Each axis of our dispenser is pulled by a toothed belt, and this small block grips the belt's teeth so that the carriage goes with it. There are three in a machine, so 600 a year.

The belt is HTD 3M: 9 mm wide, 3 mm pitch, teeth 1.2 high on a back 1.3 thick. Datum: the toothed side of that back, at the clamp's middle. A holder 18 mm long comes down over block and belt. Its channel is 13.2 wide and 11.5 deep, and its floor lies 0.5 beyond the belt's edge. One wall bears on the belt's back, which should be squeezed by 0.1. M3 screws come through the channel's floor at 0 and ±6 along the belt, 6.6 from the datum. The motor's pull is 126 N at most, in both directions; on the vertical axis the 2 N m brake can load the belt with up to 209 N.

The belt is held by form, not by friction. Six grooves, 1.8 mm wide and 1.2 mm deep at the belt's 3 mm pitch, fill the holder's 18 mm length. Each tooth then takes 126 / 6 = 21 N from the motor, and up to 209 / 6 = 35 N from the vertical axis's brake.

Across the channel the block measures 12 mm: 13.2 less the belt's 1.3, plus 0.1 of squeeze. The teeth can't climb out once the holder is down. The block is 10 mm high, which covers the 9 mm belt by 0.5 mm at each edge and stays 1.5 mm inside the channel's mouth.

Three M3 threads run right through, midway between the grooves' floors and the back, with 3.9 mm of metal on both sides. The block is sawn from 6061-T6 flat bar. The grooves are milled straight across, and the threads follow in a jig.

The model, in FreeCAD:

```python
"""Belt jaw. Its grooves take six teeth of the belt. The carriage's two screws pass through the holder into the outer threads, and the holder's own screw goes into the middle one.

x runs along the belt, from the clamp's middle. y = 0 is the line between the pulleys' axes, so the toothed side of the belt's back lies at y = 9.15. The belt's middle is at z = 7.5, and the holder comes down from +z.
"""

import FreeCAD as App
import Part
from FreeCAD import Vector

DOWN = Vector(0, 0, -1)
BLOCK_TOP = 16
BELT_PITCH = 3
PULLEY_D = 18.3
BELT_W = (3, 12)
HOLDER_L = 18
HOLDER_SCREW_U = 6
JAW_SIZE = (12, 10)
JAW_GROOVE = (1.8, 1.2)


def tap(spots, way, size, depth):
    """Tools for through threads, at their nominal diameter."""
    return [Part.makeCylinder(size / 2, depth, spot, way) for spot in spots]


JAW_V, BELT_MID = (PULLEY_D / 2 - JAW_SIZE[0], PULLEY_D / 2), sum(BELT_W) / 2
JAW_W = (BELT_MID - JAW_SIZE[1] / 2, BELT_MID + JAW_SIZE[1] / 2)
JAW_SCREW_V = (sum(JAW_V) - JAW_GROOVE[1]) / 2

jaw = Part.makeBox(HOLDER_L, JAW_SIZE[0], JAW_SIZE[1], Vector(-HOLDER_L / 2, JAW_V[0], JAW_W[0]))

grooves = []
for i in range(HOLDER_L // BELT_PITCH):
    x = -HOLDER_L / 2 + (i + 0.5) * BELT_PITCH
    corner = Vector(x - JAW_GROOVE[0] / 2, JAW_V[1] - JAW_GROOVE[1], 0)
    grooves.append(Part.makeBox(JAW_GROOVE[0], 2 * JAW_GROOVE[1], BLOCK_TOP, corner))

threads = tap([Vector(k * HOLDER_SCREW_U, JAW_SCREW_V, JAW_W[1]) for k in (-1, 0, 1)], DOWN, 3, JAW_SIZE[1])

result = jaw.cut(grooves + threads).removeSplitter()
Part.show(result)
```
